Seven of these contacts pass through the resin of a motor's encoder socket: four carry 5 V and data, 0.15 A at most, and three are spare. Counting z outward from the socket's seat, the resin reaches from -1.4 to 1.8 mm, the plug enters a mouth that opens at 7.15 mm, and a thin lead, 0.7 mm across its insulation, is soldered on behind each one in use. Neighbours in a row stand 1.8 mm away, the shield's contact, a flat strip 0.4 mm thick, passes the row of four at 1.1 mm between middles, plugging pushes and pulls each contact along z, and 700,000 are used a year.

With 700,000 a year and a current of 0.15 A, a flat blade without bends is enough: stamped from 0.4 mm phosphor bronze, then plated with gold over nickel so that small signals pass.

The blade is 0.6 mm wide. It stands 4.1 mm out of the resin and ends at z 5.9, 1.25 mm inside the mouth, so it is guarded against knocks. Its tip narrows to half the width to find the plug's spring.

Two lugs from z -0.3 to 0.7 widen it to 1.1 mm. They lie wholly in the resin and take the push and pull of the plug. Between neighbours' lugs 0.7 mm of resin remains, and as much between the row of four and the shield's strip. The tail runs to z -3.6, which leaves 2.2 mm free for the lead.

The part in build123d (millimetres):

```python
"""Signal contact."""

from build123d import *

SIGNAL_TAIL = 3.6
SIGNAL_BLADE_W, SIGNAL_BLADE_T, SIGNAL_TIP = 0.6, 0.4, 5.9


def outline(corners, plane=Plane.XY):
    """A closed sketch through corners (x, y) or (x, y, radius)."""
    with BuildSketch(plane) as shape:
        flat = [c[:2] for c in corners]
        turns_left = sum(a[0] * b[1] - a[1] * b[0] for a, b in zip(flat, flat[1:] + flat[:1])) > 0
        Polygon(*(flat if turns_left else flat[::-1]), align=None)
        for x, y, radius in (c for c in corners if len(c) == 3):
            fillet(shape.vertices().sort_by_distance((x, y, 0))[0], radius)
    return shape.sketch


width = SIGNAL_BLADE_W
thickness = SIGNAL_BLADE_T
tail = SIGNAL_TAIL
tip = SIGNAL_TIP
anchor = (-0.3, 0.7)

half, lug = width / 2, width / 2 + 0.25
flank = [(half, -tail), (half, anchor[0]), (lug, anchor[0]), (lug, anchor[1]), (half, anchor[1]), (half, tip - width), (half / 2, tip)]
with BuildPart() as contact:
    extrude(outline([*flank, *[(-x, z) for x, z in reversed(flank)]], Plane.XZ), amount=thickness / 2, both=True)

result = contact.part
```
